One wheel of a small floor robot is fixed to its axle and has a soft tyre. Design the wheel without the tyre. Datum: the wheel's mid-plane on the axle's centre line; inboard is positive.

- Axle: a knurled steel tip of 2.4 mm runs from a 3 mm shoulder at +3.1 out to its end at -2.75.
- Tyre: 28 mm outside, 5.5 mm wide, 22.4 mm bore when free. It should sit stretched by about 0.6 mm. Inside it has a groove 0.5 mm deep, 1 mm wide at the bottom and 2.2 at the mouth.
- A fixed wall stands at +3.2. The tyre must never rub on it.
- Load 1.8 N. Torque some 3 mN m in use, and 140 if hair jams the wheel and the motor stalls.
- Indoor floors, 140 rpm.
- 100,000 a year.

The stall torque decides how the wheel holds on the axle. At the tip's 1.2 mm radius, 140 mN m makes 117 N. Spread over the 5.85 mm long seat, that is 2.6 MPa of shear, which ABS takes easily once the knurl has bitten. The bore is 2.36 mm, and the wheel stops at the axle's shoulder.

The rim is 23 mm across, which stretches the tyre by the 0.6 mm asked. A ridge 0.5 mm high fills the tyre's groove and keeps it from walking off. The mould parts on that ridge, so it needs no slides.

Between a 6 mm hub and a 1.5 mm rim there is only a 1.6 mm web, which keeps the walls even and free of sink marks. On the inner side the hub stands 0.35 mm proud of the rim. If the axle drifts, it meets the wall before the tyre does.

The part in build123d (millimetres):

```python
"""Drive wheel."""

from math import radians, tan
from build123d import *

DRAFT = 1
WHEEL_W = 5.5
WHEEL_X = 14
WHEEL_BOSS = 0.35
HUB_D = 6.4
RIM_D = 23
TIP_D = 2.4
PRESS = 0.04
BOTTOM = (Align.CENTER, Align.CENTER, Align.MIN)
CUT = Mode.SUBTRACT


def lean(height, draft=DRAFT):
    """How far a drafted face moves over a height."""
    return height * tan(radians(draft))


def outline(points, plane=Plane.XY):
    """A polygon; a third number rounds that corner."""
    area = sum(a[0] * b[1] - b[0] * a[1] for a, b in zip(points, [*points[1:], points[0]]))
    with BuildSketch(plane) as s:
        Polygon(*[p[:2] for p in (points if area > 0 else points[::-1])], align=None)
        for x, y, r in (p for p in points if len(p) > 2):
            fillet(s.vertices().sort_by_distance((x, y, 0))[0], r)
    return s.sketch


def turned(points, mode=Mode.ADD):
    """Revolves an (r, z) profile about the z axis."""
    revolve(outline(points, Plane.XZ), Axis.Z, mode=mode)


def peg(spots, z0, z1, d, draft=DRAFT, mode=Mode.ADD):
    """Round pins or holes, d across at z0, that narrow toward z1."""
    ends = (d / 2, d / 2 - lean(abs(z1 - z0), draft))
    with Locations(*[(x, y, min(z0, z1)) for x, y in spots]):
        if draft:
            Cone(*(ends if z1 > z0 else ends[::-1]), abs(z1 - z0), align=BOTTOM, mode=mode)
        else:
            Cylinder(d / 2, abs(z1 - z0), align=BOTTOM, mode=mode)


def bore(spots, z0, z1, d, lead=0.3, draft=0):
    """Holes that open at z0 with a lead-in; short seats have no draft."""
    peg(spots, z0, z1, d, draft, CUT)
    past = lead + (0.1 if draft else 0)
    peg(spots, z0, z0 + (past if z1 > z0 else -past), d + 2 * lead, 45, CUT)


WHEEL_IN = WHEEL_X - WHEEL_W / 2 - WHEEL_BOSS
RIDGE = [(RIM_D / 2, -1.1), (RIM_D / 2 + 0.5, -0.5), (RIM_D / 2 + 0.5, 0.5), (RIM_D / 2, 1.1)]  # keeps the tyre on


def wheel(hub_d):
    """On its inner side, +z, a boss meets the fixed wall before the tyre can."""
    half, r = WHEEL_W / 2, RIM_D / 2
    side = [(hub_d / 2, half), (hub_d / 2 + 0.05, 0.8, 0.4), (r - 1.55, 0.8, 0.4), (r - 1.5, half), (r, half)]
    with BuildPart() as p:
        turned([(0, half), *side, *RIDGE[::-1], *[(q[0], -q[1], *q[2:]) for q in side[::-1]], (0, -half)])
        peg([(0, 0)], half, half + WHEEL_BOSS, hub_d, 0)
    return p.part


with BuildPart() as p:
    add(wheel(HUB_D - 0.4))
    bore([(0, 0)], WHEEL_X - WHEEL_IN, -WHEEL_W / 2, TIP_D - PRESS, 0.15)

result = p.part
```
